- Carries two sensing magnets on the tail of a motor shaft, in a fixed angular position.
- Datum: the shoulder where the 12 mm shaft steps down to the tail. The tail is 8 mm in diameter and 7.5 mm long, with a flat 3.5 mm from the axis near its end.
- Ring magnet: 24 x 16 x 2.5 mm, with a flat in its bore 7 mm from the axis. This flat must face the same way as the tail's.
- Disc magnet: 6 x 2.5 mm, on the axis, magnetised across.
- Both magnets' outer faces lie 12 mm from the datum, towards the sensors.
- Surroundings: a 17 mm hole up to 2 mm from the datum, then a fixed wall at radius 13.2 mm round one half. The other half is open but for posts, which stand further out, with 17 mm between them.
- 3000 rpm, about 80 °C. The magnets' fields must not be disturbed.
- 20,000 a year.

Steel around the magnets would draw their fields aside, so the hub is aluminium 6061-T6. It is round apart from one flat and one thread, so it is turned from bar, with both magnet seats cut in one chucking to run true to each other.

A 14 mm neck, 3 mm long, passes through the 17 mm hole. Beyond it the body widens to 24 mm, the ring magnet's diameter, and clears the wall by 1.2 mm. The ring sits round a 15.9 mm nose and the disc in a 6.1 mm recess, each with 0.05 mm for glue.

Timing comes from two features in line: a flat milled on the nose, which fits the ring's flat, and an M3 set screw that bears on the tail's flat. The body gives that screw 8 mm of thread. With the shaft turned so that the screw faces the wall's open half, a hex key reaches it between two posts. The bore is 8 mm deep, so the hub meets the shoulder before the tail reaches the end. A 5 mm hole joins bore and recess.

The part in OpenSCAD (millimetres):

```openscad
// Sensor hub. Its set screw on the tail's flat and the flat on its nose put the ring magnet's poles in line with the rotor's

$fn = 96;
eps = 0.01;

M3 = 3;
BOND = 0.05;
TAIL_D = 8;
TAIL_AT = 107.5;
TAIL_END_AT = 115;
HUB_D = 24;
HUB_NECK_D = 14;
HUB_NECK_L = 3;
HUB_BODY_L = 6.5;
HUB_NOSE_D = 16;
HUB_CHAMFER = 0.3;
HUB_BORE_L = TAIL_END_AT - TAIL_AT + 0.5;
HUB_VENT = 5;
HUB_FLAT = 7;
SENSOR_MAGNET_T = 2.5;
ENCODER_MAGNET_D = 6;
HUB_FACE = HUB_NECK_L + HUB_BODY_L;
SET_SCREW_Z = HUB_NECK_L + M3;

// Half section of the turned hub: radius along x, height along y.
module hub_profile() {
    top = HUB_FACE + SENSOR_MAGNET_T;
    nose_r = HUB_NOSE_D / 2 - BOND;
    magnet_r = ENCODER_MAGNET_D / 2 + BOND;
    c = HUB_CHAMFER;

    polygon([
        // neck
        [TAIL_D / 2 + c, 0],
        [HUB_NECK_D / 2 - c, 0],
        [HUB_NECK_D / 2, c],
        [HUB_NECK_D / 2, HUB_NECK_L],
        // body
        [HUB_D / 2, HUB_NECK_L],
        [HUB_D / 2, HUB_FACE],
        // nose
        [nose_r, HUB_FACE],
        [nose_r, top - c],
        [nose_r - c, top],
        [magnet_r + c, top],
        [magnet_r, top - c],
        [magnet_r, HUB_FACE],
        // vent
        [HUB_VENT / 2, HUB_FACE],
        [HUB_VENT / 2, HUB_BORE_L],
        // tail bore
        [TAIL_D / 2, HUB_BORE_L],
        [TAIL_D / 2, c]
    ]);
}

module hub() {
    difference() {
        rotate_extrude() hub_profile();

        // flat on the nose
        translate([HUB_FLAT - BOND, -HUB_D / 2, HUB_FACE])
            cube([HUB_D, HUB_D, SENSOR_MAGNET_T + eps]);

        // set screw
        translate([0, 0, SET_SCREW_Z])
            rotate([0, 90, 0])
                cylinder(d = M3, h = HUB_D);
    }
}

hub();
```
